For the pull-out slide of a bedside chest, a small grip that two fingertips can hold is needed.

- It sits in the middle of a mahogany strip 15 mm high, and must stay within that height so that it clears the drawer below and the top above.
- It may stand out no more than 15 mm, because bedding brushes past.
- A steel stud in the strip offers an M4 thread, 5 mm long, square to the face.
- The pull is up to 20 N.
- It must not work loose or mark the wood.
- It should look like aged brass fittings and withstand daily handling.
- One per chest, 300 a year.

At 300 a year a round knob is quickest turned from rod, and free-cutting brass C360 gives a clean thread and finish. The head is 11 mm across, which leaves 2 mm of the strip visible above and below. The whole knob stands out 10 mm.

Fingertips need something to hook behind, so the neck is 6 mm and the head overhangs it by 2.5 mm all round. The neck flares to a 9 mm base, which spreads the pressure on the wood. The rim is rounded to 1.5 mm.

The M4 thread is 6.2 mm deep, so the 5 mm stud never bottoms and the base pulls up tight; thread lock holds it. Around the thread the neck has 1 mm of wall, or 15.7 mm², and 20 N gives only 1.3 MPa. The surface is polished, then darkened.

The model, in FreeCAD:

```python
"""Knob. Origin: its base, with the head toward +z."""

import FreeCAD as App
import Part
from FreeCAD import Vector

KNOB_D, KNOB_L, KNOB_HEAD, KNOB_R = 11, 10, 4, 1.5
NECK_D, NECK_R, KNOB_BASE, KNOB_BASE_H = 6, 0.8, 9, 1
STEM_D = 4
KNOB_TAP, KNOB_DRILL, KNOB_BORE = 6.2, 3.3, 7.5


def circles(shape, radius):
    return [
        e for e in shape.Edges
        if isinstance(e.Curve, Part.Circle) and abs(e.Curve.Radius - radius) < 1e-6
    ]


neck, under = NECK_D / 2, KNOB_L - KNOB_HEAD
cone_h = KNOB_BASE / 2 - neck
neck_z = KNOB_BASE_H + cone_h

knob = Part.makeCylinder(KNOB_BASE / 2, KNOB_BASE_H).multiFuse([
    Part.makeCone(KNOB_BASE / 2, neck, cone_h, Vector(0, 0, KNOB_BASE_H)),
    Part.makeCylinder(neck, under - neck_z, Vector(0, 0, neck_z)),
    Part.makeCylinder(KNOB_D / 2, KNOB_HEAD, Vector(0, 0, under)),
]).removeSplitter()
knob = knob.makeFillet(NECK_R, circles(knob, neck))
knob = knob.makeFillet(KNOB_R, circles(knob, KNOB_D / 2))
knob = knob.cut(Part.makeCylinder(STEM_D / 2, KNOB_TAP))  # M4
knob = knob.cut(Part.makeCylinder(KNOB_DRILL / 2, KNOB_BORE))

result = knob
Part.show(result)
```
